A powered stair climber has two upright posts of 6061 aluminium, 50 mm deep, with their inner faces 320 mm apart. Between them we need something to carry the battery's rail and the motor controller, and to take away the controller's heat.

Datum: midway between the posts, at floor level. Both units bear on the part's rear face.
- Battery rail: M4 threads at x −26.5 and +2.5, heights 648 and 676. The rail covers heights 608 to 711.
- Controller: M4 screws at x ±35, heights 528 and 572. It covers heights 510 to 590, with a heat pad, 56 × 30, centred at x 0, height 550.

The battery weighs 2.1 kg, and its centre lies 95 mm behind the part. Crossbars leave heights 203 to 862 free. We build 600 machines a year.

The load is small. 2.1 kg at 95 mm gives 2 N m, which the rail's two screw rows, 28 mm apart, turn into a push and a pull of 70 N. If a strip only 50 mm high carried one of them across the 320 mm span, 3 mm sheet would see 70 × 320 / 4 / 75 mm³ = 75 MPa. 5052-H32 yields near 190.

So the part is a flat 3 mm plate, 320 wide and 200 high, from height 510 to 710, so that both units bear on it. Aluminium welds to the posts and spreads the heat: each face has 0.064 m². Laser cutting makes the outline and all eight 4.5 mm clearance holes in one step without a tool, which suits 600 a year. The plate needs no bends, as the welds along both posts hold its edges.

The model, in OpenSCAD:

```openscad
// Back plate. Origin: midway between the posts, 610 above the floor, on the rear face; Y points to the rear, Z up.

$fn = 96;

SIDES = [-1, 1];
CLEAR_M4 = 4.5;
FRAME_W = 380;
UPRIGHT_W = 30;
INNER_X = FRAME_W / 2 - UPRIGHT_W;
PLATE_T = 3;
PLATE_H = 200;
PLATE_Z = 610;
DOCK_X = -12;
DOCK_SCREWS = [for (s = SIDES, z = [648, 676]) [s * 14.5, z]];
CONTROL_Z = 550;
CONTROL_SCREWS = [for (x = [-35, 35], z = [-22, 22]) [x, z]];

module back_plate_outline() {
    difference() {
        square([2 * INNER_X, PLATE_H], center = true);
        for (p = DOCK_SCREWS)
            translate([DOCK_X + p[0], p[1] - PLATE_Z])
                circle(d = CLEAR_M4);
        for (p = CONTROL_SCREWS)
            translate([p[0], CONTROL_Z + p[1] - PLATE_Z])
                circle(d = CLEAR_M4);
    }
}

rotate([90, 0, 0])
    linear_extrude(PLATE_T)
        back_plate_outline();
```
